The rear end of an underwater lamp tube needs a removable closure that lets one cable out. Measured from the end face of the tube:

- The tube is 52 mm outside. Inside it has a seal bore of 50.4 to 6.5 deep, then a thread M50 × 0.75 to 14 deep. The O-ring is 48 × 1.5.
- A bought cable gland sits on the axis: M10 × 1, thread 6 long, hexagon 16 across flats, with an O-ring 10 × 1.5 under its head that needs a flat face.
- It must be possible to tighten the closure by hand tool with the gland in place.
- Proof pressure is 3 bar outside, air inside; fresh or borated water.
- Forty are made each year.

This is a threaded plug with one port, turned from 6061-T6 bar and hard anodised. Spigot and port are cut in one chucking, so they share one axis.

The flange is 4 mm thick and matches the tube's 52 mm, with a 2 mm chamfer. The spigot is bored out to 45.5, stopping 1 mm short of the shoulder, so the end is 5 mm thick. That gives the gland five turns of thread. A solid disc would see about 1.24 × 0.3 × 22.75² / 5² = 8 MPa. The port in the middle doubles that at its rim, to about 15 MPa, still far below the alloy's yield of some 240 MPa.

A hexagon on the end would be in the gland's way. Two holes for a pin spanner do the job instead, 3 mm wide on a 34 mm circle, well outside the gland's corners at 18.5 mm. They are 2.8 deep, which leaves 2.2 mm of metal and opens no leak path.

The part in CadQuery (millimetres):

```python
"""Lamp cap."""

import cadquery as cq

SPIGOT = 14
SPIGOT_SEAL = 1.5
SPIGOT_LAND = 5
SPIGOT_THREAD = (7, 12.5)
SPIGOT_HOLLOW = 4.5
GROOVE = 2.15
PORT = 10
LAMP_D = 52
LAMP_THREAD = 50
LAMP_CAP_T = 4
LAMP_CAP_PINS = (34, 3, 2.8)  # holes for a pin spanner: circle, diameter, depth


def spigot(thread, shoulder, way, long=SPIGOT):
    """Corners of a cap's spigot from its shoulder: seal land with an O-ring groove, relief, thread, pilot."""
    land, pilot, (start, end) = thread + 0.3, thread - 0.9, SPIGOT_THREAD
    corners = [(land, 0), *groove(land, cap_seal(thread), SPIGOT_SEAL, GROOVE), (land, SPIGOT_LAND), (thread - 1.4, SPIGOT_LAND), (thread - 1.4, start),
               (thread, start), (thread, end - 0.45), (pilot, end), (pilot, long - 0.5), (pilot - 2 * 0.5, long)]
    return [(d, shoulder + way * s) for d, s in corners]


def cap_seal(thread):
    """Bore of a screwed cap's O-ring."""
    return thread - 2


def groove(outside, bottom, start, width):
    return [(outside, start), (bottom, start), (bottom, start + width), (outside, start + width)]


# half section as (diameter, length) corners
corners = [
    (PORT, LAMP_CAP_T),
    (LAMP_D - 2 * 2, LAMP_CAP_T),
    (LAMP_D, LAMP_CAP_T - 2),
    (LAMP_D, 0),
    *spigot(LAMP_THREAD, 0, -1),
    (LAMP_THREAD - SPIGOT_HOLLOW, -SPIGOT),
    (LAMP_THREAD - SPIGOT_HOLLOW, -1),
    (PORT, -1),
]

cap = (
    cq.Workplane("XZ")
    .polyline([(d / 2, z) for d, z in corners])
    .close()
    .revolve(360, (0, 0), (0, 1))
)

pin_circle, pin_d, pin_deep = LAMP_CAP_PINS
cap = (
    cap.faces(">Z")
    .workplane(origin=(0, 0, LAMP_CAP_T))
    .polarArray(pin_circle / 2, 0, 360, 2)
    .hole(pin_d, pin_deep)
)

result = cap
```
